A 490 g transformer and a mains switch need one support between two rails; measure from the transformer's centre, at the height of the rail tops, in mm (x right, y back). The rails have M3 threads at x -45 and 52.7, y -32 and 56. The transformer hangs below on four M4 screws, 54 (x) by 68 (y) apart, and its coils, 39 by 52, rise 4.5 above its feet; the switch's front face is at y 75, its axis at x 30 and 8 below the rail tops, with M3 threads 10 to each side and a 3.3 square stem that slides forward through the support. A 6 mm lid post with an M3 stud stands at (0, 48). Free room runs from x -52 to 60 and y -46 to 77, with the lid 8 above the rails; the switch's screws are driven from the front before the transformer goes in, jolts double the weight, and we build 3,000 a year.

One folded plate does both jobs, so the switch needs no bracket of its own. It is 1 mm galvanised steel, punched and bent, and lies on the rail tops.

The coils rise higher than the sheet is thick, so the plate has a 45 x 58 mm window that leaves 3 mm round them. Four M4 clinch nuts beside it take the transformer's screws from below. The load is small, about 10 N in a jolt, but the window leaves only a 14 mm strip in front. A 5.5 mm flange folded down along the front edge stiffens that strip. It stops 3.5 mm above the line of the switch's screws, so a driver passes underneath.

The rear edge folds down 17 mm to face the switch at y 75. It has a 6.6 mm hole for the stem, whose diagonal is 4.7, and two 3.4 mm screw holes. The rail holes are 4 mm for M3, which lets the plate find its place across two separate rails. A tapped collar takes the lid post.

CAD program (CadQuery, mm):

```python
"""Transformer holder. The origin is at the transformer's centre, on the plate's upper face, 1 mm above the rail tops."""

import cadquery as cq

BODY_W = 428
SHEET = 1
WALL = BODY_W / 2 - SHEET
SIDE = WALL - 0.3  # the frame's outside leaves room for the cover's coat and bends
M3 = 3
CLEAR_M3 = 3.4
FLOAT_M3 = 4
COLLAR_H = 1.1
CLINCH_NUT_D = 5.4
CHASSIS_Y = 24
REAR_Y = 272
RAIL_Y = (REAR_Y + CHASSIS_Y) / 2
DECK_V = 13
RAIL_HOLE = 7
RAIL_X = SIDE - RAIL_HOLE
DECK_Y = [RAIL_Y + y for y in (-110, -22, 22, 110)]
SINK_X = 118
SINK_HOLE = 10
RAILS_X = (-RAIL_X, SINK_X - SINK_HOLE, RAIL_X)
HOLDER_POST = (153, 118)
RELIEF = 3  # flanges stop this many thicknesses short of a corner
PEG = 3.3
SWITCH_X = 183
SWITCH_Y = 145
SWITCH_V = 5
SWITCH_SCREWS = 20
CORE_AT, CORE, CORE_LIMB = (153, 70), (65, 39, 18), 13  # flat UI 39 core, with a coil on each limb that fills half the window
COILS = (3 * CORE_LIMB, 4 * CORE_LIMB, CORE[2] + CORE_LIMB)
CORE_SCREWS = (54, 68)
HOLDER_X, HOLDER_Y, HOLDER_FLANGE, HOLDER_LEGS = (103, 212), 27, (122, 199), (5.5, 17)  # a driver passes under the front leg to the switch's screws
pair = lambda middle, apart: (middle - apart / 2, middle + apart / 2)
HOLDER_SCREWS = [(x, y) for x in RAILS_X[1:] for y in DECK_Y[:2]]


def channel(plane, low, high, legs, length, t=SHEET):
    """A web from low to high along the plane's x, with a leg standing at each edge."""
    return (
        cq.Workplane(plane)
        .moveTo(low, legs[0])
        .lineTo(low, 2 * t)
        .tangentArcPoint((low + 2 * t, 0), relative=False)
        .lineTo(high - 2 * t, 0)
        .tangentArcPoint((high, 2 * t), relative=False)
        .lineTo(high, legs[1])
        .lineTo(high - t, legs[1])
        .lineTo(high - t, 2 * t)
        .tangentArcPoint((high - 2 * t, t), relative=False)
        .lineTo(low + 2 * t, t)
        .tangentArcPoint((low + t, 2 * t), relative=False)
        .lineTo(low + t, legs[0])
        .close()
        .extrude(length / 2, both=True)
    )


(x0, y0), (left, right) = CORE_AT, HOLDER_FLANGE
front, back = HOLDER_Y - y0, SWITCH_Y - y0

holder = channel(
    cq.Plane(origin=((left + right) / 2 - x0, 0, 0), xDir=(0, 1, 0), normal=(-1, 0, 0)),
    front, back, HOLDER_LEGS, right - left,
)
flanges = cq.Workplane("XY", origin=(sum(HOLDER_X) / 2 - x0, (front + back) / 2, -SHEET)).box(
    HOLDER_X[1] - HOLDER_X[0], back - front - 2 * RELIEF * SHEET, SHEET, centered=(True, True, False)
)
openings = (
    cq.Workplane("XY")
    .rect(COILS[0] + 6, COILS[1] + 6)
    .rarray(*CORE_SCREWS, 2, 2)
    .circle(CLINCH_NUT_D / 2)
    .pushPoints([(x - x0, y - y0) for x, y in HOLDER_SCREWS])
    .circle(FLOAT_M3 / 2)
    .extrude(-SHEET)
)
holder = holder.union(flanges).cut(openings)

# Collar tapped M3, pushed through from the outside of the sheet.
post = (HOLDER_POST[0] - x0, HOLDER_POST[1] - y0)
collar = cq.Workplane("XY", origin=(*post, -SHEET)).circle((M3 + SHEET) / 2).extrude(-COLLAR_H)
thread = cq.Workplane("XY", origin=(*post, 0)).circle(M3 / 2).extrude(-(SHEET + COLLAR_H))
holder = holder.union(collar).cut(thread)

v = SWITCH_V - DECK_V - SHEET
switch_holes = (
    cq.Workplane("XZ", origin=(-x0, back, v))
    .pushPoints([(SWITCH_X, 0)])
    .circle(PEG)
    .pushPoints([(x, 0) for x in pair(SWITCH_X, SWITCH_SCREWS)])
    .circle(CLEAR_M3 / 2)
    .extrude(SHEET)
)
holder = holder.cut(switch_holes)

result = holder
```
